A walking toy of 30 g needs its middle leg on the right, 100,000 a year, pushed by hand onto a 2.0 mm axle. Distances are from the toy's middle plane: the wall ends at 10.0 mm; the axle has a flat 0.6 mm from its axis from 10.6 mm on and ends at 24.0 mm; and the shoes of the legs ahead and behind, on axles 18.5 mm away, sweep a radius of 15.2 mm between 16.4 and 21.1 mm. This leg carries three shoes at 120° from 22.9 mm outward, one pointing straight down when the axle's flat faces the rear; each shoe's mouth is 10 mm from the axle and has a keyhole socket 3.5 mm deep for a 2.3 mm pin centred at 24.95 mm with a 1.4 mm key inboard. The torque stays below 3.7 mN·m, and the leg also keeps the axle from sliding.

The shoes must turn outside those of the neighbouring legs, so the spokes stand at the end of a long sleeve. Neighbouring toes come within 18.5 − 15.2 = 3.3 mm of this axle. The sleeve's radius is at most 2.33 mm, which leaves about 1 mm.

The sleeve reaches in to 10.25 mm and so takes the axle's end thrust on the wall with 0.25 mm of play.

A keyed grip over the whole length would be hard to push on and hard to mould. The inner part of the bore is therefore a plain clearance hole. The flat comes in on a ramp and is full only from 18.7 mm, and four crush ribs grip the last 3.5 mm before a 1 mm web that stops the axle at 24 mm.

It is one ABS moulding drawn along the axle, with 0.6° of draft on the sleeve. The spokes are about 2.4 by 3.3 mm, and their keyhole tips, 2.9 mm long, keep the shoes from turning.

CAD program (CadQuery, mm):

```python
"""Right middle leg."""

import math
import cadquery as cq

GAIT_OFFSET = 180  # between neighbouring legs: it sets their spokes 60 apart, for a tripod gait
DRAFT = 1.0
LEAST_DRAFT = 0.6
SHAFT_D = 2.0
RUNNING_D = 2.15
FLAT_X = 0.6  # the flat on each shaft end: from the axis
KEY_PLAY, GRIP_L = 0.03, 3.5  # over a hub's flat, and the length of its four crush ribs: 30 N to push on
CRUSH = 0.1
CRUSH_RIB_W = 0.2
LEAD_IN = 0.3
END_PLAY = 0.25  # at each side
FLANK_Z = 10.0
LONG_AXLE_L = 48
MIDDLE_KEY_Z = 18.1
HUB_D, HUB_HOLE_D, HUB_OVERHANG, HUB_CONE_L = 4.6, 2.4, 2.6, 1.0
MIDDLE_SPOKE_Z = 22.9
SPOKE_W, SPOKE_T, SPOKE_R = 2.4, 3.3, 10.0
TIP_D, TIP_L, TIP_Z, KEY_W = 2.3, 2.9, 2.05, 1.4


def lean(height, angle=DRAFT):
    """How far a drafted wall moves over a height."""
    return abs(height) * math.tan(math.radians(angle))


def turned(profile):
    """A solid of revolution about the Z axis, from (radius, z) points."""
    return cq.Workplane("XZ").polyline(profile).close().revolve(360, (0, 0), (0, 1))


def post(d, tip, root, angle=DRAFT):
    """A drafted boss or core pin, d across at its tip."""
    return turned([(0, tip), (d / 2, tip), (d / 2 + lean(root - tip, angle), root), (0, root)])


def bore(d, start, end, lead=LEAD_IN):
    """A hole from start to end with a lead-in at its start."""
    way, r = math.copysign(lead, end - start), d / 2
    return turned([(0, start), (r + lead, start), (r, start + way), (r, end), (0, end)])


def keyed_bore(mouth, floor, start, grip=GRIP_L, turn=0.0):
    """A hole for a shaft's end. Its flat, from start on and toward the angle turn, clocks the hub; over the last of it two crush ribs on the flat and two opposite grip the shaft."""
    out, flat = RUNNING_D / 2 + 0.1, FLAT_X + KEY_PLAY

    def ramp(crest, first, offset=0.0):
        return (
            cq.Workplane("XZ")
            .workplane(offset=offset)
            .polyline([(out, first - 2 * (out - crest)), (out, floor), (crest, floor), (crest, first)])
            .close()
        )

    hole = bore(RUNNING_D, mouth, floor).cut(ramp(flat, start + 0.6).extrude(out, both=True))
    arc = math.degrees(CRUSH_RIB_W / (SHAFT_D / 2))
    for side in (-1, 1):
        hole = hole.cut(ramp(FLAT_X - CRUSH / 2, floor - grip, side * 0.55).extrude(CRUSH_RIB_W / 2, both=True))
        rib = ramp((SHAFT_D - CRUSH) / 2, floor - grip).revolve(arc, (0, 0), (0, 1))
        hole = hole.cut(rib.rotate((0, 0, 0), (0, 0, 1), side * 135 - arc / 2))
    return hole.rotate((0, 0, 0), (0, 0, 1), turn)


def tip_section():
    """The keyhole of a spoke's tip: a pin, and a key toward the body that keeps the shoe from turning."""
    return (
        cq.Sketch()
        .push([(0, TIP_Z)])
        .circle(TIP_D / 2)
        .reset()
        .push([(0, TIP_Z / 2)])
        .rect(KEY_W, TIP_Z)
        .reset()
        .clean()
    )


def spider(inboard, axle_end):
    """Three spokes, the first pointing down, and the hub from their inboard face outward."""
    foot = (SPOKE_W + 0.1) / 2
    top = foot - lean(SPOKE_T)
    tip = cq.Workplane("XZ", origin=(0, -SPOKE_R, inboard)).placeSketch(tip_section()).extrude(TIP_L)
    spoke = (
        cq.Workplane("XZ", origin=(0, 0, inboard))
        .polyline([(-foot, 0), (foot, 0), (top, SPOKE_T), (-top, SPOKE_T)])
        .close()
        .extrude(SPOKE_R)
        .edges("|Y and >Z")
        .fillet(0.45)
        .union(tip)
        .faces("<Y")
        .edges()
        .chamfer(LEAD_IN)
    )
    end, r = inboard + SPOKE_T + HUB_OVERHANG, HUB_D / 2
    leg = turned([(0, inboard), (r + 0.03, inboard), (r - 0.04, end - HUB_CONE_L), (r - 0.7, end), (0, end)])
    for angle in (0, 120, 240):
        leg = leg.union(spoke.rotate((0, 0, 0), (0, 0, 1), angle))
    return leg.cut(post(HUB_HOLE_D - 0.1, axle_end + 1, end))  # a web of 1 stops the axle


start = FLANK_Z + END_PLAY

result = (
    spider(MIDDLE_SPOKE_Z, LONG_AXLE_L / 2)
    .union(post(HUB_D + 0.06 - 2 * lean(MIDDLE_SPOKE_Z - start, LEAST_DRAFT), start, MIDDLE_SPOKE_Z, LEAST_DRAFT))
    .cut(keyed_bore(start, LONG_AXLE_L / 2, MIDDLE_KEY_Z, turn=GAIT_OFFSET))
    .cut(post(RUNNING_D + 0.04, MIDDLE_KEY_Z - 2 * LEAD_IN, start, LEAST_DRAFT))
)
```
